The rear of a blank magazine opens: a bar swings out like a gate between two pillars. That leaves the magazine's two side bars with nothing to hold their rear ends, so join each one to its pillar, below the gate.

Datum is the pillar's axis. The pillar is 25 mm in diameter with an M8 thread in its top, and is cut to suit your thickness. The side bar is 25 wide, its centreline 41.5 mm inward, and it ends 12.5 mm ahead of the axis. Its underside has M6 threads 30 and 58 mm ahead. The gate passes 1 mm above the bar's underside level. On one side it pivots on a 14 mm bush, which the M8 screw clamps down on your part; on the other a 5 mm latch pin drops down 32 mm inward of the axis. Allow 200 N of hand load on the side bar's end. One part for both sides, please; we need twelve a year.

Everything it joins lies above or below one level, so a flat plate does it: the side bar sits on top, the pillar stands underneath, and the gate swings just over it.

To make one part serve both sides I put all the holes in both: 9 mm on the pillar's axis, two of 6.6 mm under the side bar, and 5.1 mm for the latch pin. Turned over, it is the other hand. The pivot side simply doesn't use its latch hole.

The outline follows the load from bar to pillar, with the free corner cut off at an angle. The bar's screws are about 60 mm from the pillar, so 200 N gives 12 N m; about 37 mm of 10 mm plate is left beside the pillar's hole, which makes 20 MPa. The thickness also gives the latch pin a proper depth to sit in.

6061 plate, laser cut, with the holes drilled in a jig so that all plates are alike. The latch pin has only 0.1 mm of play in its hole, and the screws have 0.6 and 1 mm in theirs, so on each machine the latch side's screws are tightened with the gate shut and the pin in its hole. Black anodised.

The part in CadQuery (millimetres):

```python
"""Corner plate. Joins a side bar to a rear pillar, and takes the gate's pivot or its latch. Origin: on the pillar's axis."""

import cadquery as cq

CLEAR = {3: 3.4, 4: 4.5, 5: 5.5, 6: 6.6, 8: 9, 10: 11}
TRAY_X = 280
TRAY_H = 50
BLANK_X = TRAY_X + 2 * TRAY_H
STACK_PLAY = 1
MAG_POST_T = 15
MAG_BAR_W = 25
MAG_FACE_X = BLANK_X / 2 + STACK_PLAY
MAG_BAR_X = MAG_FACE_X + MAG_POST_T + MAG_BAR_W / 2
PILLAR_X = 260
CORNER_T = 10
CORNER_HOLES_Y = (-58, -30)
LATCH_X = 228
LATCH_PIN = 5

bar = MAG_BAR_X - PILLAR_X
left, front = bar - MAG_BAR_W / 2, CORNER_HOLES_Y[0] - 12

result = (
    cq.Workplane("XY")
    .polyline([(left, front), (left + MAG_BAR_W, front), (16, -16), (16, 16), (left, 16)])
    .close()
    .extrude(CORNER_T / 2, both=True)
    .edges("|Z")
    .fillet(4)
    .faces(">Z")
    .workplane(origin=(0, 0, 0))
    .pushPoints([(0, 0)])
    .hole(CLEAR[8])
    .pushPoints([(bar, y) for y in CORNER_HOLES_Y])
    .hole(CLEAR[6])
    .pushPoints([(LATCH_X - PILLAR_X, 0)])
    .hole(LATCH_PIN + 0.1)
)
```
